- Where a robot's forearm turns in its elbow, this part holds the outer ring of the main bearing and carries the shaft seal that keeps the oil in.
- All places are along the forearm's axis, x forward.
- Bearing: crossed roller, 80 × 120 × 16, front face at x 216, standing 0.15 proud of its seat. Its outer ring is 108 inside.
- Housing: bore 146 from the ring's face to the housing's front at x 230, with eight M5 threads on a 133 circle.
- Seal: 95 × 110 × 10, fitted from the front after the part is in place; it runs on a 95 shaft.
- The forearm's face turns at x 232. Nothing may touch it.
- Load: 260 N m of tilting moment at rest, double that in motion.
- Oil inside, coolant mist outside.
- One per robot, 2,000 robots a year.

Between the bearing at x 216 and the turning forearm at 232 there are 16 mm. The cap uses 14 of them and ends flush with the housing.

It is turned from 6061-T6, drilled on the mill and painted. The outside is 145.96 mm, a close fit in the 146 bore, so that the seal runs true to the shaft.

The 110 mm seal seat is open to the front. It ends on a 2 mm lip of 106 mm bore, which stops the seal. Behind, the cap covers the full 6 mm face of the bearing's outer ring. Because the ring stands 0.15 proud, the cap clamps it and does not bottom in the housing. The cap has no O-ring: anaerobic flange sealant, laid all round the ring and the screw holes at assembly, fills this 0.15 mm gap and keeps the oil from getting out round the cap or under the screws' heads.

Eight M5 screws sit in counterbores 6 mm deep, with their 5 mm heads below the face and clear of the forearm. At 520 N m the most loaded screw sees about 4 × 520 / (8 × 0.133) ≈ 2.0 kN, far below its preload of some 9 kN.

The part in build123d (millimetres):

```python
"""J4 seal cap."""

import math
from collections import namedtuple
from build123d import *

X = Vector(1, 0, 0)
O = Vector(0, 0, 0)
STOCK = 3  # on machined faces of castings
LEAD_IN, SEAL_LEAD = 0.5, 4
PLAY = 0.04
FINE_PITCH = {10: 1, 16: 1.5, 20: 1.5}  # of ports for DIN 908 plugs, sight glasses and EN 62444 glands
PITCH = {3: 0.5, 4: 0.7, 5: 0.8, 6: 1, 8: 1.25, 10: 1.5, 12: 1.75, 16: 2, 20: 2.5}
CLEARANCE = {3: 3.4, 4: 4.5, 5: 5.5, 6: 6.6, 8: 9, 10: 11, 12: 13.5, 16: 18}
COUNTERBORE = {3: 6.5, 4: 8, 5: 10, 6: 11, 8: 15, 10: 18, 12: 20, 16: 34}
DRILL_POINT = math.tan(math.radians(20)) / 2  # the 140 degree point's height, in diameters


def spot(axis, s, u, v):
    """The point s along an axis; u and v are the other two coordinates, in the order x, y, z."""
    return Vector({"X": (s, u, v), "Y": (u, s, v), "Z": (u, v, s)}[axis])


def polar(r, angle):
    return r * math.cos(math.radians(angle)), r * math.sin(math.radians(angle))


def circle(axis, centre, d, angles, first=0):
    """Places on a bolt circle: at the given angles, or that many evenly spaced."""
    angles = [first + 360 * k / angles for k in range(angles)] if isinstance(angles, int) else angles
    return [Vector(centre) + spot(axis, 0, *polar(d / 2, a)) for a in angles]


def facing(at, way, toward=None):
    """A place whose z points along way and whose x points toward."""
    return Plane(origin=at, x_dir=toward, z_dir=way).location


def bends(corners):
    """For each corner (u, v, radius): itself, the ways to its neighbours, its radius, and +1 if it turns left."""
    points = [Vector(*c[:2]) for c in corners]
    for k, (p, c) in enumerate(zip(points, corners)):
        back, on = (points[k - 1] - p).normalized(), (points[(k + 1) % len(points)] - p).normalized()
        yield p, back, on, c[2] if len(c) > 2 else 0, math.copysign(1, on.cross(back).Z)


def rounded(corners):
    """For each corner: where its arc starts, its middle and its end."""
    for p, back, on, r, _ in bends(corners):
        half = math.radians(back.get_angle(on)) / 2
        run = r / math.tan(half)
        yield (p + back * run, p + (back + on).normalized() * (r / math.sin(half) - r), p + on * run) if r else (p, p, p)


def sketch(corners, axis="Z", s=0):
    arcs = [[spot(axis, s, p.X, p.Y) for p in arc] for arc in rounded(corners)]
    edges = []
    for (start, middle, end), following in zip(arcs, arcs[1:] + arcs[:1]):
        if (end - start).length > 1e-6:
            edges.append(Edge.make_three_point_arc(start, middle, end))
        if (following[0] - end).length > 1e-6:
            edges.append(Edge.make_line(end, following[0]))
    return Face(Wire(edges))


def prism(axis, corners, s0, s1):
    return Solid.extrude(sketch(corners, axis, s0), spot(axis, s1 - s0, 0, 0))


def turned(profile, axis="Z", centre=O):
    """A body of revolution from corners (diameter, place along the axis, radius)."""
    corners = [(s, d / 2, *r) if axis == "X" else (d / 2, s, *r) for d, s, *r in profile]
    half = sketch(corners, "Y" if axis == "Z" else "Z").translate(centre)
    return Solid.revolve(half, 360, Axis(centre, spot(axis, 1, 0, 0)))


def broken(profile, by=LEAD_IN):
    """A turned profile, anticlockwise, with a chamfer on each outside corner."""
    out = []
    for p, back, on, _, turn in bends([(d / 2, s) for d, s in profile]):
        sharp = turn > 0 and p.X > 0 and abs(back.dot(on)) < 0.01
        out += [(round(2 * q.X, 3), round(q.Y, 3)) for q in ((p + back * by, p + on * by) if sharp else (p,))]
    return out


def tube(bore, d, s0, s1):
    return [(bore, s0), (d, s0), (d, s1), (bore, s1)]


Cut = namedtuple("Cut", "kind spots way d depth fine", defaults=[False])


def faced(spots, way, d, high=STOCK + 1):
    """A round face, machined down to the spots."""
    return Cut("bore", [Vector(p) + way * high for p in spots], way, d, high)


def axis_of(way):
    return max(zip("XYZ", way), key=lambda pair: abs(pair[1]))[0]


def pitch_of(cut):
    return (FINE_PITCH if cut.fine else PITCH)[cut.d]


def pilot_hole(cut):
    """Diameter and depth of the drilled hole."""
    if cut.kind == "tap":
        return round(cut.d - pitch_of(cut), 1), cut.depth + 2 * pitch_of(cut)
    return (round(cut.d - 0.2, 1), cut.depth + 1) if cut.kind == "ream" else (cut.d, cut.depth)


def cutter(cut):
    if cut.kind == "flat":
        return [Solid.extrude(sketch(cut.d, axis_of(cut.way)).translate(p), cut.way * -cut.depth) for p in cut.spots]
    if cut.kind == "tick":
        half = [(0, -cut.depth), (3, 3 - cut.depth), (0, 3 - cut.depth)]
        vee = prism("X", [*half[:2], (-3, 3 - cut.depth)], 0, cut.d.length) + Solid.revolve(sketch(half, "X"), 180, Axis.Z)
        return [facing(p, cut.way, cut.d) * vee for p in cut.spots]
    if cut.kind == "bore":
        profile = tube(0, cut.d, -cut.depth, 0)
    elif cut.kind == "trench":
        profile = tube(*cut.d, -cut.depth, 0)
    elif cut.kind in ("mouth", "far mouth"):
        inner = cut.depth * (-1 if cut.kind == "mouth" else 1)
        profile = [(0, inner), (cut.d + 2 * (LEAD_IN - cut.depth), inner), (cut.d + 2 * LEAD_IN, 0), (0, 0)]
    elif cut.kind == "seat":
        profile = [(0, -cut.depth), (cut.d, -cut.depth), (cut.d, -LEAD_IN), (cut.d + 2 * LEAD_IN, 0), (0, 0)]
    else:
        d, depth = pilot_hole(cut)
        step = [] if cut.kind == "drill" else [(d, -cut.depth), (cut.d, -cut.depth)]
        profile = [(0, -depth - DRILL_POINT * d), (d, -depth), *step, (cut.d, 0), (0, 0)]
    tool = turned(profile)
    return [facing(p, cut.way) * tool for p in cut.spots]


def machine(cuts):
    add([tool for cut in cuts for tool in cutter(cut)], mode=Mode.SUBTRACT)


class Bolts(namedtuple("Bolts", "d length spots way grip washer", defaults=[None])):
    """Socket screws at spots on a joint face; their heads lie grip away from it, along way, on washers (bore, outside, thickness) if they have any."""

    def heads(self):
        return [Vector(p) + self.way * self.grip for p in self.spots]

    def seats(self):
        return [p - self.way * self.washer[2] for p in self.heads()] if self.washer else self.heads()

    def tapped(self, depth=None):
        return Cut("tap", self.spots, self.way, self.d, depth or math.ceil(self.length - self.grip + 1.5 * PITCH[self.d]))

    def clear(self):
        return Cut("drill", self.seats(), self.way, CLEARANCE[self.d], self.grip + 0.5)

    def sunk(self, high):
        return faced(self.seats(), self.way, self.washer[1] + 0.5 if self.washer else COUNTERBORE[self.d], high)


BARREL_FRONT = 230
ROOT_X = 232
GROOVE_W = 2.6
GROOVE_DEEP = 1.6
Round = namedtuple("Round", "axis profile grooves cuts lands", defaults=[(), (), ()])
J4_BEARING = (80, 120, 16)
J4_BEARING_X = 200
J4_CAP_D = 146
J4_FRONT_SEAL = (95, 110, 10)
J4_CAP_X = J4_BEARING_X + J4_BEARING[2]
J4_SEAL_X = ROOT_X - SEAL_LEAD
J4_CAP_BOLTS = Bolts(5, 16, circle("X", X * J4_CAP_X, 133, 8, 22.5), X, 8)
J4_SEAL_CAP = Round("X", broken([(106, J4_CAP_X), (J4_CAP_D - PLAY, J4_CAP_X), (J4_CAP_D - PLAY, BARREL_FRONT), (J4_FRONT_SEAL[1], BARREL_FRONT),
                                 (J4_FRONT_SEAL[1], J4_SEAL_X - J4_FRONT_SEAL[2]), (106, J4_SEAL_X - J4_FRONT_SEAL[2])]), cuts=[J4_CAP_BOLTS.sunk(6), J4_CAP_BOLTS.clear()])
piece = J4_SEAL_CAP

with BuildPart() as part:
    add(turned(piece.profile, piece.axis))
    for spigot, s in piece.grooves:
        add(turned(tube(spigot - 2 * GROOVE_DEEP, spigot + 1, s - GROOVE_W / 2, s + GROOVE_W / 2), piece.axis), mode=Mode.SUBTRACT)
    if piece.cuts:
        machine(piece.cuts)

result = part.part
```
